In the tilting head of a glass lifter, a short link passes the pull of a hydraulic rocker on to the head. Its two bearing eyes are turned rings, 46 mm in outside diameter and 51 mm long, with their centres 300 mm apart. The part wanted here joins them, 60 a year. It moves between two rocker plates that stand 52 mm apart. Holding a 625 kg pane upright pulls on the link with 30 kN. If the head jams at the end of its tilt while the pump is at relief pressure, the link is pushed with up to 130 kN. It works outdoors.

The force runs straight from eye to eye, so a plain flat bar is enough. S355 plate, 38 mm wide and 20 mm thick, has 760 mm². That gives 39 MPa with the pane and 171 MPa in a jam, about half of yield. Buckling is no concern: across its 20 mm side, a 300 mm strut would buckle at some 580 kN, far above the 262 kN at which the steel yields, with 345 MPa at this thickness.

The bar is laser-cut, and each end is a concave arc of 46 mm diameter. The eyes nest in these arcs, which sets their distance for welding and gives the weld a long curved seam. At 38 mm the bar is narrower than the eyes, so the seam stays on the ring's flank. With 20 mm between plates 52 mm apart, 16 mm stays free on each side. The link is powder-coated after welding.

The model, in CadQuery:

```python
"""Link bar."""

import cadquery as cq

LINK_L = 300
LINK_EYE_D = 46
SWING_LUG_T = 20

eyes = (
    cq.Workplane("XY")
    .pushPoints([(0, 0), (LINK_L, 0)])
    .circle(LINK_EYE_D / 2)
    .extrude(SWING_LUG_T)
)

result = (
    cq.Workplane("XY")
    .moveTo(LINK_L / 2, 0)
    .rect(LINK_L - 20, 38)
    .extrude(SWING_LUG_T)
    .cut(eyes)
)
```
